- Needed: 100 a year, to close the service opening at the back of an instrument cabinet. It is also the cabinet's only way for cooling air, in and out.
- Datum: centre of the opening, which is 470 mm wide and 110 high in a flat sheet panel.
- The panel has M4 nuts at x = −243, 0 and 243, z = ±63, reached from outside.
- Free space on the panel: 530 mm wide and 156 high.
- Behind it are 24 V units and mains terminals. No 12 mm finger may pass (IP20), and at least 80 cm² must be open to the air.
- A metal lid here must be earthed. A lead from the cabinet's earth bar, with a socket for a 6.3 mm tab, is there for it.
- It is taken off for service and has to stay flat when handled.

This is a flat lid with holes, so it is laser-cut from 2 mm DC01 and powder-coated; no bend is needed. At 502 × 142 mm it laps the opening by 16 mm all round, and the six 4.5 mm screw holes run along the middle of that lap.

The vents are 24 upright slots, 80 × 5 mm, at a pitch of 14. Each opens 395 mm², together 95 cm². A 5 mm slot keeps a 12 mm finger out. Upright slots use most of the opening's height, so cool air can enter at the bottom and warm air leave at the top of the same slot. Bars of 9 mm between them keep the plate stiff enough to handle.

The coating insulates the lid from the panel, so the screws can't be trusted to earth it. A bought earth tab, 6.3 × 0.8 mm, is welded to the inner face before coating, at x = −200, z = −45 seen from outside, and its blade is masked. It is not in the model.

Screw holes and slots are symmetrical about both middle lines.

The model, in CadQuery:

```python
"""Service hatch, drawn flat as seen from outside: y is the height (the brief's z), and the inner face lies on z = 0."""

import cadquery as cq

PANEL = 2
HATCH_OPENING = (470, 110)
HATCH_LAP = 16
VENTS, VENT_PITCH, VENT_SIZE = 24, 14, (80, 5)
CLEARANCE = {2: 2.4, 2.5: 2.9, 3: 3.4, 4: 4.5, 5: 5.5, 6: 6.6}
HATCH_SCREWS = [(i * (HATCH_OPENING[0] + HATCH_LAP) / 2, k * (HATCH_OPENING[1] + HATCH_LAP) / 2) for i in (-1, 0, 1) for k in (-1, 1)]

result = (
    cq.Workplane("XY")
    .rect(*[side + 2 * HATCH_LAP for side in HATCH_OPENING])
    .extrude(PANEL)
    .edges("|Z")
    .fillet(5)
    .faces(">Z")
    .workplane(origin=(0, 0, 0))
    .pushPoints(HATCH_SCREWS)
    .hole(CLEARANCE[4])
    .faces(">Z")
    .workplane(origin=(0, 0, 0))
    .rarray(VENT_PITCH, 1, VENTS, 1)
    .slot2D(*VENT_SIZE, angle=90)
    .cutThruAll()
)
```
